This piece holds a rocker's pivot shaft out from the side of a robot's frame. Distances count outward from the robot's middle.

The frame wall is steel from 130 to 136, with a 32.2 hole and four M6 threads on a 48 circle around it. The shaft is 19.96 in diameter and runs through both sides of the robot. It must neither turn nor creep along. The rocker's plain bush has a 30 mm flange, whose face runs at 186.5 and needs something to rub against while it swings ±4°.

The rocker loads the shaft with 1.9 kN vertically, jolts included, acting at 219. There is one boss on each side, so make 400 a year. Bores on opposite sides must line up.

Shaft bore and wall spigot have to be concentric, which calls for a turned piece with both cut in one chucking. Free-cutting steel suits that.

A 32 spigot fills the wall's thickness. Outside it a 60 x 8 flange takes four M6 screws in 6.6 holes. With the 0.2 of play round the spigot, that lets the shaft line up both bosses before they are tightened. A 34 barrel then runs out to 186.5, so that its end face backs the whole 30 mm bush flange.

At the barrel's root the load makes 1,900 N x 75 mm = 142 N m. Over the 34/20 ring's 3,400 mm³ that is 42 MPa. The 7 mm wall also gives an M6 set screw, 32 from the wall's inner face, enough thread to hold the shaft.

The part in CadQuery (millimetres):

```python
"""Pivot boss. z counts outward from the wall's inner face, 130 from the robot's middle; x points up."""

import cadquery as cq

CLEAR = {3: 3.4, 4: 4.5, 5: 5.5, 6: 6.6, 8: 9}  # clearance holes
LEAD_IN = 0.5
WALL_T = 6
WALL_X = 130
PIVOT_D = 20
ARM_X = 188
BUSH_FLANGE_T = 1.5
BOSS_PILOT, BOSS_FLANGE, BOSS_FLANGE_T, BOSS_D, BOSS_PCD, BOSS_SET = 32, 60, 8, 34, 48, 32
BOSS_L = ARM_X - BUSH_FLANGE_T - WALL_X


def make_pivot_boss():
    back = WALL_T + BOSS_FLANGE_T
    boss = (
        cq.Workplane("XY")
        .circle(BOSS_PILOT / 2)
        .extrude(WALL_T)
        .faces(">Z")
        .workplane()
        .circle(BOSS_FLANGE / 2)
        .extrude(BOSS_FLANGE_T)
        .faces(">Z")
        .workplane()
        .circle(BOSS_D / 2)
        .extrude(BOSS_L - back)
        .faces(">Z")
        .workplane()
        .hole(PIVOT_D)
    )
    boss = boss.faces("<Z").edges(cq.selectors.RadiusNthSelector(-1)).chamfer(1)
    boss = boss.faces("<Z").edges(cq.selectors.RadiusNthSelector(0)).chamfer(LEAD_IN)
    boss = boss.edges("%CIRCLE").edges(cq.selectors.RadiusNthSelector(-1)).chamfer(LEAD_IN)
    boss = boss.faces(">Z").edges().chamfer(LEAD_IN)
    boss = boss.faces(">Z").workplane().polarArray(BOSS_PCD / 2, 45, 360, 4).hole(CLEAR[6])
    set_screw = cq.Workplane("YZ").center(0, BOSS_SET).circle(6 / 2).extrude(BOSS_D)  # set screw
    return boss.cut(set_screw)


result = make_pivot_boss()
```
